The sanding pad of an orbital sander screws to this part, which turns freely in a double-row bearing of 12 mm bore and 12 mm width. From the face where the pad's 1 mm washer, 19 mm across, bears, the bearing begins 7.9 mm up, a felt seal on a 15.5 mm neck lies just below it, and the room above the bearing is 20 mm across and 2.3 mm high; the pad brings a 5/16-24 UNF stud that enters 8.5 mm. A flat 13 mm spanner must hold the part within the lowest 3.5 mm, under a crank that orbits 2.4 mm at up to 12,000 rpm, and bending at the bearing's lower end reaches 4 N m; 1,000 a year.

Bending turns with the orbit, and the bearing needs a ground seat, so I take 42CrMo4, turned, milled and ground.

- The journal is 12.005 mm for a light press fit. A circlip groove above the bearing secures it, and the end stands 1.9 mm past the bearing, inside the 2.3 mm of room.
- The 15.5 mm neck forms the bearing's shoulder and the felt's running surface.
- The thread is tapped 10.5 mm deep, 2 mm more than the stud enters. It reaches into the journal and leaves a wall of 2 mm there.
- At that section the modulus is 137 mm³, so 4 N m gives 4,000 / 137 = 29 N/mm², low for this steel.
- The foot is a flange 17.5 mm across and 3 mm high. Two flats, 13 mm apart and 3.5 mm high, take the spanner.

CAD program (CadQuery, mm):

```python
"""Spindle."""

import math
import cadquery as cq

PAD_BEARING = (12, 28, 12)
BEARING_PRESS = 0.005  # k5 on the journals and K6 in the crank, for bearings with C3 clearance
SHAFT_Z = 15.5
POCKET_DEEP = 16.4
SPINDLE_CLIP = dict(groove=11.5, slot=1.1, t=1, lug=3.3, back=1.8, hole=1.7, wide=3.4, gap=3.3)  # DIN 471 12 x 1
PAD_BEARING_Z = SHAFT_Z + POCKET_DEEP - PAD_BEARING[2]
SPINDLE_FLANGE_D, SPINDLE_FLANGE_H, SPINDLE_FLATS, SPINDLE_FLATS_H, SPINDLE_NECK_D, SPINDLE_END = 17.5, 3, 13, 3.5, 15.5, 1.9
PAD_THREAD = 7.94
SPINDLE_TAP_DEEP = 10.5
SPINDLE_DRILL_D = 6.9
SPINDLE_DRILL_DEEP = 13
PAD_TOP_Z = 11
PAD_WASHER_T = 1
SPINDLE_Z = PAD_TOP_Z + PAD_WASHER_T


def half_section(points):
    """The half section of a round piece, from its (radius, height) corners."""
    return cq.Workplane("XZ").polyline(points).close()


def drill_point(d):
    return d / 2 / math.tan(math.radians(59))


SPINDLE_SHOULDER = PAD_BEARING_Z - SPINDLE_Z
SPINDLE_CLIP_H = SPINDLE_SHOULDER + PAD_BEARING[2]
SPINDLE_L = SPINDLE_CLIP_H + SPINDLE_END
SPINDLE_R = (PAD_BEARING[0] + BEARING_PRESS) / 2
SPINDLE_PROFILE = [(SPINDLE_R - 0.3, SPINDLE_L), (SPINDLE_R, SPINDLE_L - 0.3), (SPINDLE_R, SPINDLE_SHOULDER), (SPINDLE_NECK_D / 2, SPINDLE_SHOULDER),
                   (SPINDLE_NECK_D / 2, SPINDLE_FLANGE_H), (SPINDLE_FLANGE_D / 2, SPINDLE_FLANGE_H), (SPINDLE_FLANGE_D / 2, 0)]

thread = [(PAD_THREAD / 2 + 0.3, 0), (PAD_THREAD / 2, 0.3), (PAD_THREAD / 2, SPINDLE_TAP_DEEP), (SPINDLE_DRILL_D / 2, SPINDLE_TAP_DEEP), (SPINDLE_DRILL_D / 2, SPINDLE_DRILL_DEEP),
          (0, SPINDLE_DRILL_DEEP + drill_point(SPINDLE_DRILL_D))]
spindle = half_section([(0, SPINDLE_L), *SPINDLE_PROFILE, *thread]).revolve(360, (0, 0), (0, 1))

# spanner flats
flat_x = (SPINDLE_FLATS + SPINDLE_FLANGE_D) / 2
flats = (
    cq.Workplane("XY")
    .pushPoints([(flat_x, 0), (-flat_x, 0)])
    .rect(SPINDLE_FLANGE_D, SPINDLE_FLANGE_D)
    .extrude(SPINDLE_FLATS_H)
)

clip_groove = (
    cq.Workplane("XY")
    .workplane(offset=SPINDLE_CLIP_H)
    .circle(PAD_BEARING[0])
    .circle(SPINDLE_CLIP["groove"] / 2)
    .extrude(SPINDLE_CLIP["slot"])
)

result = spindle.cut(flats).cut(clip_groove)
```
